Inside the open base of a bench furnace, a ledge on each side wall carries a removable 2 mm deck, with the hot zone, shell and door above it. The deck's underside lies 2 mm below the wall's top edge, and M5 screws with 8.5 mm heads come up from below, 16 mm in from the wall and 120, 350 and 580 mm behind the base's front edge, through ledge and deck into the shell. Two bars, 10 mm thick, are welded across the deck's underside, centred 130 and 510 mm behind the front edge, and end 33 mm off each wall. Each ledge must hold 850 N, a reserve included; it must leave the base open from 53 mm off the wall, where the electrical parts are lowered in, and keep between 93 and 611 mm from the front edge, in a dry room, at 600 pieces a year.

A ledge that is fixed to a thin wall and bolted through its top is naturally an angle. It is laser-cut and folded from 3 mm DC01 sheet, then welded to the wall by its 25 mm leg.

The top leg is 30 mm wide. If the deck sags and puts all its load on the free edge, the bend sees 850 N × 27 mm = 23 N·m. Over 490 mm of length the section modulus is 490 × 3² / 6 = 735 mm³, so the stress is only 31 MPa. The leg also stays 23 mm clear of the electrical parts being lowered past it, and 3 mm clear of the ends of the deck's bars, so it can't be made much wider.

The three 5.5 mm holes lie 16 mm from the wall, which leaves almost 6 mm between a screw's head and the start of the bend's inside radius. The length is the 460 mm between the outer screws plus 15 mm at each end. As the holes are symmetrical about the middle, the same piece fits either wall.

The part in FreeCAD (millimetres):

```python
"""Deck seat. The deck is bolted onto two of these, and comes off for the electrical parts below.

Drawn upside down: the deck's underside lies on z = 0 and the wall on x = 0; y = 0 is 350 mm behind the base's front edge.
"""

import math

import FreeCAD as App
import Part
from FreeCAD import Vector

THICK = 2
CLEAR = {3: 3.4, 4: 4.5, 5: 5.5, 6: 6.6, 8: 9}
WIDTH = 650
HALF = WIDTH / 2
SEAT_W = 30
SEAT_H = 25
SEAT_L = 490
SEAT_T = 3
SEAT_PITCH = 230
SEAT_BOLT_X = 307


def grid(x_pitch, y_pitch, columns=2, rows=2):
    return [((i - (columns - 1) / 2) * x_pitch, (j - (rows - 1) / 2) * y_pitch) for i in range(columns) for j in range(rows)]


def folded(width, height, length, t):
    """Angle of sheet with its outer faces on x = 0 and z = 0, reaching half its length to each side of the XZ plane."""
    y = -length / 2
    outer = 2 * t
    inner = t
    c = outer  # centre of the bend, in x and z
    outer_mid = c - outer * math.sqrt(0.5)
    inner_mid = c - inner * math.sqrt(0.5)
    profile = Part.Wire([
        Part.LineSegment(Vector(0, y, height), Vector(0, y, c)).toShape(),
        Part.Arc(Vector(0, y, c), Vector(outer_mid, y, outer_mid), Vector(c, y, 0)).toShape(),
        Part.LineSegment(Vector(c, y, 0), Vector(width, y, 0)).toShape(),
        Part.LineSegment(Vector(width, y, 0), Vector(width, y, t)).toShape(),
        Part.LineSegment(Vector(width, y, t), Vector(c, y, t)).toShape(),
        Part.Arc(Vector(c, y, t), Vector(inner_mid, y, inner_mid), Vector(t, y, c)).toShape(),
        Part.LineSegment(Vector(t, y, c), Vector(t, y, height)).toShape(),
        Part.LineSegment(Vector(t, y, height), Vector(0, y, height)).toShape(),
    ])
    return Part.Face(profile).extrude(Vector(0, length, 0))


def holes(piece, place, points, d, reach=THICK):
    """Piece with holes at points around place, reach deep to both sides of it."""
    tools = [Part.makeCylinder(d / 2, 2 * reach, place + Vector(x, y, -reach)) for x, y in points]
    return piece.cut(tools)


seat = folded(SEAT_W, SEAT_H, SEAT_L, SEAT_T)
seat = holes(seat, Vector(HALF - THICK - SEAT_BOLT_X, 0, 0), grid(0, SEAT_PITCH, 1, 3), CLEAR[5], SEAT_T)

result = seat
Part.show(result)
```
